Design the innermost section of a tapped transformer coil, the one between the 100% and 80% terminals. It must take 20% of 219 V; one turn gives 2.55 V. The tap may be 2% off. The worst duty is 876 A for 50 s from 40 °C, ending below 130 °C.

Datum: the coil's axis at the foot of the winding; y to the rear, z up. You wind on a former 68 x 117 mm (x by y), over 6 mm sticks at front and rear. There is room for 10 mm of build and 150 mm of height.

One end enters a terminal with a 10 mm bore at x = -31, y = -105, z = 178, leaning 15° forwards. The other enters an upright one with a 12 mm bore at x = 35, y = 139, z = 182, shared with 34 mm² from the next section. Both leads lie on boards whose tops are at z = 164. We wind 1,800 a year, varnished.

Twenty per cent of 219 V is 43.9 V, or 17.2 turns. One end leaves at the front and the other at the rear, so the count must end in a half: 17.5 turns.

Hardly any heat escapes in 50 s, so the copper must store it. With 60 mm² the density is 14.6 A/mm² and the rise about 65 K, which ends near 105 °C. One bar of that size would be hard to bend, so I use four covered strips of 7.5 x 2 mm, two abreast. Two layers build up to 8.6 mm. An even number of layers brings both ends out at the top.

The strips' own ends form the leads, so there is no joint inside the coil. They are taped into bundles and bent at 9 and 11 mm radius. Stacked, the four strips measure over 10 mm across the corners, so at the front their bared ends are pressed round to enter the terminal. There, 60 mm² fill 76% of the 10 mm bore. At the rear, the end is shaped to lie beside its neighbour, and together they fill 83%.

CAD program (FreeCAD, mm):

```python
"""Line winding."""

import FreeCAD as App
import Part
from FreeCAD import Vector
from math import cos, pi, radians, tan

FRONT, REAR = SIDES = (-1, 1)
STACK = 110
LIMB = 65  # width of limbs and lower yoke, for 1.67 T
CORE_Z = 4
WINDOW_Z = CORE_Z + LIMB
TIE_T = 1
TIE_Y = STACK / 2 + TIE_T
END_BOARD_T = 2
COIL_Z, COIL_H = WINDOW_Z + END_BOARD_T, 162
MARGIN = 6  # former and wrap stand free at each end of the winding, for 7.5 of creepage
WINDING_Z, WINDING_H = COIL_Z + MARGIN, COIL_H - 2 * MARGIN
WINDING_TOP = WINDING_Z + WINDING_H
WEDGE_T = 1.5
BORE_W, BORE_L, BORE_R, FORMER_T = LIMB + 1, 2 * (TIE_Y + WEDGE_T), 2, 1
FORMER_X, FORMER_Y, FORMER_R = BORE_W / 2 + FORMER_T, BORE_L / 2 + FORMER_T, BORE_R + FORMER_T
DUCT = 6
BUILDS = (8.6, 4.8, 9.1)  # 2, 2 and 4 layers with enamel and aramid paper, so that all ends are at the top
FRONT_X, REAR_X, STEM_Y = 31, 35, 67
LEADS = {"Line": (FRONT, [(FRONT_X, STEM_Y)]), "High tap": (REAR, [(REAR_X, 71.5)]),
         "Low tap": (REAR, [(-REAR_X, 80.5)]), "Star": (FRONT, [(-49, STEM_Y), (-FRONT_X, STEM_Y)])}  # each rises over its own section
KNEE_Y, LEAN = {FRONT: 103, REAR: 139}, {FRONT: 15, REAR: 0}  # bolts M8 x 25 stay clear of the clamps
BEND_R, HOOK_R = 9, 11
TAP_TWIST = 60  # the two stripped ends of a tap are twisted together for the crimp
TUBE_D, TUBE_WALL = {FRONT: 13, REAR: 15}, 1.5
TERMINAL_L, PALM_L, FLARE = {FRONT: 43, REAR: 58}, {FRONT: 17, REAR: 24}, 1.2
NECK_T = 1
LEAD_R = {s: TUBE_D[s] / 2 - TUBE_WALL for s in SIDES}
NECK_R = {s: LEAD_R[s] + NECK_T for s in SIDES}
BOARD_TOP = 241
KNEE_Z = {s: BOARD_TOP + NECK_R[s] for s in SIDES}


def beside(side, x, y, z):
    """A place at the front or the rear, with the piece's +y pointing away from the core."""
    return App.Placement(Vector(x, side * y, z), App.Rotation(Vector(0, 0, 1), 90 - 90 * side))


def terminal_seat(end):
    """The mouth of a terminal at the end of its lead's hook, with +z along it, about the coil's axis."""
    side, corners = LEADS[end]
    knee = App.Placement(Vector(corners[-1][0], KNEE_Y[side], KNEE_Z[side]),
                         App.Rotation(Vector(1, 0, 0), -LEAN[side]))
    rise = Vector(0, 0, HOOK_R * tan(radians(90 - LEAN[side]) / 2))
    return beside(side, 0, 0, 0) * knee * App.Placement(rise, App.Rotation())


def barrel_length(side):
    return TERMINAL_L[side] - PALM_L[side] - FLARE * TUBE_D[side]


def coil_block(build, ducts, h):
    """The block inside so much winding: tight at the sides, and rounder at the ends with each duct."""
    rise = build + ducts * DUCT
    x, y = FORMER_X + build, FORMER_Y + rise
    block = Part.makeBox(2 * x, 2 * y, h, Vector(-x, -y, 0))
    uprights = [e for e in block.Edges if e.BoundBox.ZLength > h / 2]
    return block.makeFillet(FORMER_R + rise, uprights)


def rounded_path(points, radii):
    """A wire through the points, with an arc at each inner corner."""
    edges, start = [], points[0]
    for before, corner, after, radius in zip(points, points[1:], points[2:], radii):
        back = (before - corner).normalize()
        ahead = (after - corner).normalize()
        half_turn = (pi - back.getAngle(ahead)) / 2
        setback = radius * tan(half_turn)
        inward = (back + ahead).normalize()
        first, last = corner + back * setback, corner + ahead * setback
        middle = corner + inward * (radius / cos(half_turn) - radius)
        edges.append(Part.makeLine(start, first))
        edges.append(Part.Arc(first, middle, last).toShape())
        start = last
    edges.append(Part.makeLine(start, points[-1]))
    return Part.Wire(edges)


def lead(end, half=0):
    """A section's strands fold up out of the top turn, cross the board and hook up into the terminal."""
    side, corners = LEADS[end]
    turn, r = beside(side, 0, 0, 0), LEAD_R[side]
    straight = 1 if half else barrel_length(side)
    mouth = terminal_seat(end) * App.Placement(Vector(0, 0, straight), App.Rotation())
    foot = turn * App.Placement(Vector(*corners[0], WINDING_TOP), App.Rotation())
    bends = [Vector(x, y, KNEE_Z[side]) for x, y in corners]
    bends.append(Vector(corners[-1][0], KNEE_Y[side], KNEE_Z[side]))
    points = [foot.Base, *[turn.multVec(p) for p in bends], mouth.Base]
    way = rounded_path(points, [BEND_R] * len(corners) + [HOOK_R])

    if half:  # a tap is two ends side by side: -1 the inner section's, 1 the outer's
        profile = Part.Wire([Part.Arc(Vector(-r, 0, 0), Vector(0, half * r, 0), Vector(r, 0, 0)).toShape(),
                             Part.makeLine(Vector(r, 0, 0), Vector(-r, 0, 0))])
    else:
        profile = Part.Wire([Part.makeCircle(r)])
    section = profile.copy()
    section.Placement = foot
    bundle = way.makePipeShell([section], True, False)

    if half:
        stripped = barrel_length(side) - 1
        spine = Part.Wire([Part.makeLine(Vector(0, 0, 0), Vector(0, 0, stripped))])
        twist = Part.BRepOffsetAPI.MakePipeShell(spine)
        twist.setAuxiliarySpine(Part.makeHelix(360 / TAP_TWIST * stripped, stripped, 1), False, 0)
        twist.add(profile)
        twist.build()
        twist.makeSolid()
        tail = twist.shape()
        tail.Placement = mouth
        bundle = bundle.fuse(tail)
    return bundle


k = 0
start = "Line"
finish = "High tap"

outer = coil_block(sum(BUILDS[:k + 1]), k + 1, WINDING_H)
layers = outer.cut(coil_block(sum(BUILDS[:k]), k + 1, WINDING_H))
ends = [lead(end, half if "tap" in end else 0) for end, half in ((start, 1), (finish, -1))]
section = layers.multiFuse([end.translated(Vector(0, 0, -WINDING_Z)) for end in ends])

result = section.removeSplitter()
Part.show(result)
```
